At the rear of a robot a flat panel carries the emergency stop, main switch and charging socket. It must sit sunk in a curved shell, so that the button doesn't stick out beyond the robot. Design the piece between panel and shell, 50 a year.

Origin on the floor at the robot's middle, y rearward, z up. The shell's outer face is a cone about the vertical axis, of radius 300 mm at z = 250 and growing toward the floor at 5°. Its ABS wall is 3 mm thick. It has an opening of 178.2 × 92.2 mm, corners R9, centred at z = 145. The panel is 170 × 84 × 2 mm, corners R6, with its back at y = 278 and four M4 screws from outside on 152 × 66 mm. The fittings behind it need a clear 130 × 40 mm. Someone will strike the button: allow 200 N. The panel is removed for service.

A flat seat, a curved flange and a pocket whose depth changes all the way round would need a complicated mould. For 50 a year I print it in PA12 and paint it to match the shell.

A 3 mm wall lines the opening and ends flush with the shell's skin. The pocket is about 31 mm deep in the middle and leaves 0.5 mm round the panel. A flange, 12 mm wide and 2.9 mm thick, follows the inside of the shell and is glued to it. A blow on the button pulls on that joint, but 200 N over some 6,400 mm² is only 0.03 MPa.

The panel rests on a seat 16 mm wide and 9 mm deep, enough for flanged brass inserts 8 mm long, since threads in nylon wouldn't last repeated service. The opening inside the seat is 138 × 52 mm.

The model, in build123d:

```python
"""Panel frame. A pocket for the rear panel, flush with the skin, on a flange that is bonded inside the shell."""

import functools
import math
from build123d import *

QUADRANTS = [(1, -1), (-1, -1), (1, 1), (-1, 1)]
INSERT_D = 5.6
INSERT_HOLE_DEPTH = 9
INSERT_LEAD_IN = 1
INSERT_FLANGE_D, INSERT_FLANGE_T = 8, 1  # the panel bears on the insert's flange, so that the screw clamps metal only
BOND = 0.1  # glue line
DECK_TOP, DECK_T = 250, 5
HALF_WIDTH, END_R, CORNER_R = 225, 300, 90
DIFFUSER_H = 10
DECK_GAP = 1.5  # between the deck and the light diffuser below it
DIFFUSER_Z = DECK_TOP - DECK_T - DECK_GAP - DIFFUSER_H
HEM, FLARE, WALL = 28, 5, 3
SHELL_TOP = DIFFUSER_Z - BOND  # the diffuser is glued on here
PANEL_Y, PANEL_Z, PANEL_W, PANEL_H, PANEL_T = 280, 145, 170, 84, 2  # so deep that the stop button stays inside the hem
PANEL_SCREWS = (152, 66)
PANEL_SEAT, PANEL_R, FRAME_FLANGE = 16, 6, 12  # PANEL_SEAT: width of the seat behind its rim
FRAME = (PANEL_W + 1 + 2 * WALL, PANEL_H + 1 + 2 * WALL, PANEL_R + WALL)


def grid(span):
    """The four corners of a rectangle about the origin."""
    return [(sx * span[0] / 2, sy * span[1] / 2) for sx, sy in QUADRANTS]


def outline(corners):
    """A face through corners (x, y) or (x, y, radius)."""
    with BuildSketch() as face:
        Polygon(*[c[:2] for c in corners], align=None)
        for x, y, radius in (c for c in corners if len(c) == 3):
            fillet(face.vertices().sort_by_distance((x, y, 0))[0], radius)
    return face.sketch


def turned(profile):
    """A body of revolution about z through corners (radius, z)."""
    with BuildPart() as body:
        revolve(Plane.XZ * outline(profile), Axis.Z)
    return body.part


def insert_hole():
    """The hole for a heat-set insert from z = 0 downward, with a recess for its flange and a lead-in that takes the melt."""
    r, flange, floor = INSERT_D / 2, INSERT_FLANGE_D / 2, -INSERT_FLANGE_T
    return turned([(0, 0), (0, -INSERT_HOLE_DEPTH), (r, -INSERT_HOLE_DEPTH), (r, floor - INSERT_LEAD_IN), (r + INSERT_LEAD_IN, floor), (flange, floor), (flange, 0)])


def plan(out=0):
    """The deck's outline, offset by out: two straight sides, and ends that are arcs about the middle."""
    with BuildSketch() as face:
        Circle(END_R + out)
        Rectangle(2 * (HALF_WIDTH + out), 3 * END_R, mode=Mode.INTERSECT)
        fillet([v for v in face.vertices() if abs(v.Y) > 1], CORNER_R + out)
    return face.sketch


def flare(z):
    """How far the skin stands outside the deck's outline at height z."""
    return (DECK_TOP - z) * math.tan(math.radians(FLARE))


@functools.cache
def skin(inset=0):
    """The flared body from the hem, the shell's lower edge, to the light diffuser, inset from the outer face."""
    with BuildPart() as body:
        extrude(Plane.XY.offset(HEM) * plan(flare(HEM) - inset), amount=SHELL_TOP - HEM, taper=FLARE)
    return body.part


seat = Plane((0, PANEL_Y - PANEL_T, PANEL_Z), x_dir=(-1, 0, 0), z_dir=(0, 1, 0))
width, height, radius = FRAME
with BuildPart() as flange:
    with BuildSketch(seat):
        RectangleRounded(width + 2 * FRAME_FLANGE, height + 2 * FRAME_FLANGE, radius + FRAME_FLANGE)
    extrude(amount=PANEL_H, both=True)
    add(skin(WALL + BOND), mode=Mode.INTERSECT)
    add(skin(2 * WALL), mode=Mode.SUBTRACT)
with BuildPart() as frame:
    with BuildSketch(seat.offset(-INSERT_HOLE_DEPTH)):
        RectangleRounded(*FRAME)
    extrude(amount=PANEL_H)
    add(skin(), mode=Mode.INTERSECT)
    add(flange.part)
    with BuildSketch(seat):
        RectangleRounded(width - 2 * WALL, height - 2 * WALL, PANEL_R)
    extrude(amount=PANEL_H, mode=Mode.SUBTRACT)
    with BuildSketch(seat):
        RectangleRounded(PANEL_W - 2 * PANEL_SEAT, PANEL_H - 2 * PANEL_SEAT, PANEL_R)
    extrude(amount=-INSERT_HOLE_DEPTH, mode=Mode.SUBTRACT)
    with Locations(seat), Locations(*grid(PANEL_SCREWS)):
        add(insert_hole(), mode=Mode.SUBTRACT)

result = frame.part
```
